A robot's wrist head turns between two prongs on a pair of angular contact bearings, 55 x 72 x 9 mm, one in each prong. Their preload depends on how far each outer ring stands out of its seat, and machining alone can't hold that. This part goes behind the outer ring to set it. The seat is a 72 mm bore in aluminium. Its shoulder runs from 67 to 72 mm diameter, with a deeper relief inside. The nominal gap between shoulder and ring is 0.3 mm. The inner ring turns, and reaches out to about 61 mm diameter. Axial load peaks near 2 kN, from gear thrust and payload. The place is greased and closed. Two are fitted per robot, so 800 a year, chosen by measurement at assembly.

Thickness is the only dimension that does any work, so the part should be a flat ring whose thickness comes from the sheet. I use stainless 304, nominally 0.3 mm, laser cut. The same cutting file serves thinner and thicker sheet, and the fitter picks the one that gives the preload.

The outside is 71.6 mm, which drops into the 72 mm bore with 0.2 mm to spare all round and can't ride up on the wall. The hole is 66 mm. That covers the whole shoulder, which starts at 67, and stays 2.5 mm clear of the turning inner ring.

Between 67 and 71.6 mm the ring bears on about 500 mm². At 2 kN that is 4 MPa, low for both the steel and the aluminium shoulder, so the preload shouldn't settle. Edges must be free of burrs, as a burr would count as thickness.

The model, in FreeCAD:

```python
"""J5 bearing shim. Picked to preload the two J5 bearings"""

import FreeCAD as App
import Part
from FreeCAD import Vector

SHIM = 0.3
J5_BEARING = (55, 72, 9)

thickness = SHIM

flat = Part.makeCylinder((J5_BEARING[1] - 0.4) / 2, thickness)
hole = Part.makeCylinder((J5_BEARING[1] - 6) / 2, thickness)

result = flat.cut(hole)
Part.show(result)
```
